A box at the end of a machine's cable tray holds the plugs from the control cabinet. This part is the wall that faces the machine. Seven thin leads leave through it, and the box is earthed on it.

Datum: the middle of the wall's lower edge, which stands on the tray's 3 mm thick side.
- Roof: its underside is 208 mm above the datum.
- End walls: 200 mm apart, centred on the datum.
- Cable entry plate, bought: 100 x 34 mm, centred 22 mm up, on the outside. It needs an opening of 72 x 16 mm and M4 screws at ±44 mm, 13 and 31 mm up.
- Earth terminal: one M6 screw from inside, at −50 mm, 145 mm up, on bare metal.
- No load but the pull of the leads. The box must keep wood dust out.
- One per machine, 120 a year.

Nothing heavy hangs on this wall, so it is a flat panel of 2 mm DC01, 200 x 208 mm, that fills the space between tray, roof and end walls. It is laser-cut, welded in at its edges and powder-coated with the box. Powder would insulate the earth terminal, so a circle of 20 mm round the earth hole is masked on the inside before coating, and the threads of the M6 nut and the four M4 nuts are plugged.

The opening for the leads is 72 x 16 mm with 3 mm corners. The entry plate overlaps it all round and seals on the sheet.

An M4 thread cut in 2 mm sheet would have fewer than three turns. The four holes round the opening are therefore 5.4 mm, for pressed-in M4 nuts, and the earth point is an 8.7 mm hole for an M6 one. The nuts stay in place when the screws come out, so nobody has to hold them behind the sheet.

The part in CadQuery (millimetres):

```python
"""Connector side, drawn lying flat with its outside up.

The origin is the middle of the lower edge, on the inside face. Seen from outside, x runs to the right and y up the wall; z points out of the box.
"""

import cadquery as cq

SHEET = 2
CLINCH = {4: (5.4, 7.9, 2), 5: (6.4, 8.7, 2), 6: (8.7, 11, 4)}  # self-clinching nuts: hole, body, height
Y_TRAY = (144, 1800, 40)
Y_TRAY_X = 100
Y_TRAY_Z = 55
BOX_L = 200
BOX_H = 250
SIDE_ENTRY = (72, 16)
SIDE_ENTRY_Z = 62
ENTRY_SCREWS = (SIDE_ENTRY[0] + 2 * 8, SIDE_ENTRY[1] + 2 * 1)
BOX_X = Y_TRAY_X + Y_TRAY[1]
BOX_EARTH_AT = (1750, 240)

opening = cq.Sketch().rect(*SIDE_ENTRY).vertices().fillet(3)

result = (
    cq.Workplane("XY")
    .box(BOX_L, BOX_H - Y_TRAY[2] - SHEET, SHEET, centered=(True, False, False))
    # way out for the seven leads
    .faces(">Z")
    .workplane(origin=(0, SIDE_ENTRY_Z - Y_TRAY[2], SHEET))
    .placeSketch(opening)
    .cutBlind(-SHEET)
    .faces(">Z")
    .workplane(origin=(0, SIDE_ENTRY_Z - Y_TRAY[2], SHEET))
    .rarray(*ENTRY_SCREWS, 2, 2)
    .hole(CLINCH[4][0])
    .faces(">Z")
    .workplane(origin=(BOX_L / 2 - BOX_X, -Y_TRAY_Z - Y_TRAY[2], SHEET))
    .pushPoints([BOX_EARTH_AT])
    .hole(CLINCH[6][0])
)
```
